A depth camera watches the fingertips of a robot gripper that works among vine canes. This part holds it to the gripper's plastic cover. Datum: the gripper's axis z, with zero at the face where it meets the arm; the fingertips are at z 112.

- Cover: a flat pad at x 33, 78 mm wide in y and 12 high, centred on z 14. It has pilot holes for 2.9 x 13 mm tapping screws at y ±33, driven along x.
- Camera: 90 x 25 x 25 mm, 72 g. The middle of its back sits at x 84, z 20, and it looks forward and 25 degrees in toward the axis. M3 threads in its back at y ±22.5, 5 mm deep.
- Canes may knock it with about 20 N.
- The camera is fitted last. Twenty a year.

Only the 25 degree tilt makes this awkward; the forces are small. Printed in PA12, the tilt costs nothing, and at 20 a year there is no case for a tool.

The bracket is a foot, an arm and a tilted plate. The foot is 5 mm thick and covers the pad, so the 13 mm screws keep 8 mm in the cover. The arm is 24 mm wide and 12 high. A knock of 20 N at 51 mm puts 1.02 N m on it, or 1.02 N m / 576 mm³ = 1.77 MPa, which nylon hardly notices.

The plate behind the camera is 6 mm thick, so M3 x 10 screws enter the camera by 4 mm and cannot bottom. It is only 55 mm wide. That leaves both foot screws, at ±33 mm, open to a straight driver until the camera goes on.

The model, in build123d:

```python
"""Camera bracket."""

from build123d import *

CAMERA_SCREW_GAP = 45
CAMERA_AT = (84, 0, 20)
CAMERA_TILT = -25
CAMERA_PAD_X, CAMERA_PAD_Z, CAMERA_PAD_HALF = 33, 14, 39


def rod(d, z0, z1, at=Location()):
    return Solid.make_cylinder(d / 2, abs(z1 - z0), Plane.XY.offset(min(z0, z1))).moved(at)


def block(x0, x1, y0, y1, z0, z1):
    return Solid.make_box(abs(x1 - x0), abs(y1 - y0), abs(z1 - z0), Plane((min(x0, x1), min(y0, y1), min(z0, z1))))


def outline(points, radius=0):
    """A flat face with rounded corners."""
    face = Face(Wire.make_polygon([tuple(p) for p in points]))
    face = face if face.normal_at().Z > 0 else -face
    return face.fillet_2d(radius, face.vertices()) if radius else face


def oblong(x0, x1, y0, y1, radius=0):
    return outline([(x0, y0), (x1, y0), (x1, y1), (x0, y1)], radius)


def facing(point, way):
    """A place whose z points along way."""
    return Plane(origin=point, z_dir=way).location


CLEARANCE = {2.5: 2.9, 3: 3.4, 4: 4.5, 5: 5.5, 6: 6.6, 8: 9}


def cut_away(*shapes):
    for shape in shapes:
        add(shape, mode=Mode.SUBTRACT)


def join_on(*shapes):
    for shape in shapes:
        add(shape)


CAMERA_PAD_SCREWS = [facing((CAMERA_PAD_X, side * (CAMERA_PAD_HALF - 6), CAMERA_PAD_Z), (1, 0, 0)) for side in (-1, 1)]
CAMERA_PLACE = Pos(CAMERA_AT) * Rot(0, CAMERA_TILT, 0)

half = CAMERA_SCREW_GAP / 2 + 5
with BuildPart() as part:
    join_on(block(CAMERA_PAD_X, CAMERA_PAD_X + 5, -CAMERA_PAD_HALF, CAMERA_PAD_HALF, CAMERA_PAD_Z - 7, CAMERA_PAD_Z + 7),
            block(CAMERA_PAD_X, CAMERA_AT[0] - 6, -12, 12, CAMERA_PAD_Z - 7, CAMERA_PAD_Z + 5))
    extrude(CAMERA_PLACE * oblong(-14, 12, -half, half, 4), -6)
    cut_away(block(-13, 13, -50, 50, 0, 30).moved(CAMERA_PLACE), *(rod(3.2, -1, 6, place) for place in CAMERA_PAD_SCREWS),
             *(rod(CLEARANCE[3], -7, 1, CAMERA_PLACE * Pos(0, side * CAMERA_SCREW_GAP / 2)) for side in (-1, 1)))

result = part.part
```
